At the heart of a drone's outrunner motor, this part joins the stator and two bearings to the pod. Heights are from the pod's deck: a 25.3 mm recess goes 2 mm down, with a wave spring on its floor that pushes the lower bearing up with 30 N; four M3 screws come up through the deck on a 31 mm circle; the bearings, 10 × 22 × 6, stand at −0.8 to 5.2 and 15.5 to 21.5, with a 21.9 mm spacer bonded into the bore under the upper one; the stator, with a 38 mm bore, sits at 5 to 20, its wires leave 43.4 mm free below it, and the spinning lid passes at 24.2 with a 14 mm hub. The rotor lifts 118 N and reacts 3 N m, the windings run hot, spray gets in, and 18,000 are needed a year.

Bearing seats have to be round and in line, so I turn the carrier from 6061-T6 bar, which also leads heat from the stator to the pod.

Lift and spring both push upward. The upper bearing therefore goes in from below against a shoulder, a lip with a 19 mm opening that the lid's hub passes through. Its seat is 21.99 mm and holds the ring tight when cold. Some 40 °C warmer, the aluminium has outgrown the steel by that 0.01 mm (22 × 11.6 × 10⁻⁶ × 40); the ring is then loose in its seat, and the spring and the bonded spacer keep it against the lip. The lower seat is 22.01 mm, so that ring can slide under the spring. Both seats open downward and can be bored from the same end.

A 42 mm foot stands on the deck and clears the wires. The 25 mm spigot below it centres the carrier but ends 0.5 mm above the recess's floor, so the foot alone sets the height.

The stator is bonded on a 37.96 mm seat. At 3 N m that bond sees about 0.1 MPa. The 8 mm wall between bore and seat leaves room for four M3 threads, 8 mm deep.

The model, in CadQuery:

```python
"""Stator carrier. The origin lies on the rotor's axis, 13 below the pod's deck."""

import cadquery as cq

DECK_Z = 13
STATOR_Z, SEAT_D, FOOT_D, SPIGOT_D, SPIGOT_H = 18, 38, 42, 25, 1.5
BEARING_D = 22
BEARING_W = 6
RECESS_Z = DECK_Z - SPIGOT_H - 0.5  # the motor seats on its foot; the floor of the pod's recess seats the wave spring
SPRING_H = 1.2  # wave spring, 2.1 free: it presses the lower outer ring up with 30 N, the way that lift acts
BEARINGS_Z, LIP_D, CARRIER_TOP = (RECESS_Z + SPRING_H, 28.5), 19, 36
MOTOR_SCREW_R = 15.5
BEARING_SEAT, SLIDING_SEAT = BEARING_D - 0.01, BEARING_D + 0.01  # M7 for the upper outer ring, H7 for the lower


def lathe(profile):
    """A solid of revolution from (radius, height) corners, about the Z axis."""
    return cq.Workplane("XZ").polyline(profile).close().revolve(360, (0, 0, 0), (0, 1, 0))


CARRIER_BOTTOM = DECK_Z - SPIGOT_H
BEARING_TOP = BEARINGS_Z[1] + BEARING_W

screw_hole = lathe([(0, 0), (1.5, 0), (1.5, 8), (1.25, 8), (1.25, 10), (0, 10.7)]).val()
screw_holes = (
    cq.Workplane("XY", origin=(0, 0, DECK_Z))
    .polarArray(MOTOR_SCREW_R, 45, 360, 4)
    .eachpoint(lambda loc: screw_hole.moved(loc), useLocalCoordinates=True)
)

carrier = lathe([
    (SLIDING_SEAT / 2 + 0.3, CARRIER_BOTTOM),
    (SPIGOT_D / 2 - 0.3, CARRIER_BOTTOM),
    (SPIGOT_D / 2, CARRIER_BOTTOM + 0.3),
    (SPIGOT_D / 2, DECK_Z),
    (FOOT_D / 2, DECK_Z),
    (FOOT_D / 2, STATOR_Z),
    (SEAT_D / 2 - 0.02, STATOR_Z),
    (SEAT_D / 2 - 0.02, CARRIER_TOP - 1),
    (SEAT_D / 2 - 1.02, CARRIER_TOP),
    (LIP_D / 2, CARRIER_TOP),
    (LIP_D / 2, BEARING_TOP),
    (BEARING_SEAT / 2, BEARING_TOP),
    (BEARING_SEAT / 2, BEARINGS_Z[1]),
    (SLIDING_SEAT / 2, BEARINGS_Z[1] - 1),
    (SLIDING_SEAT / 2, CARRIER_BOTTOM + 0.3),
]).cut(screw_holes)

result = carrier
```
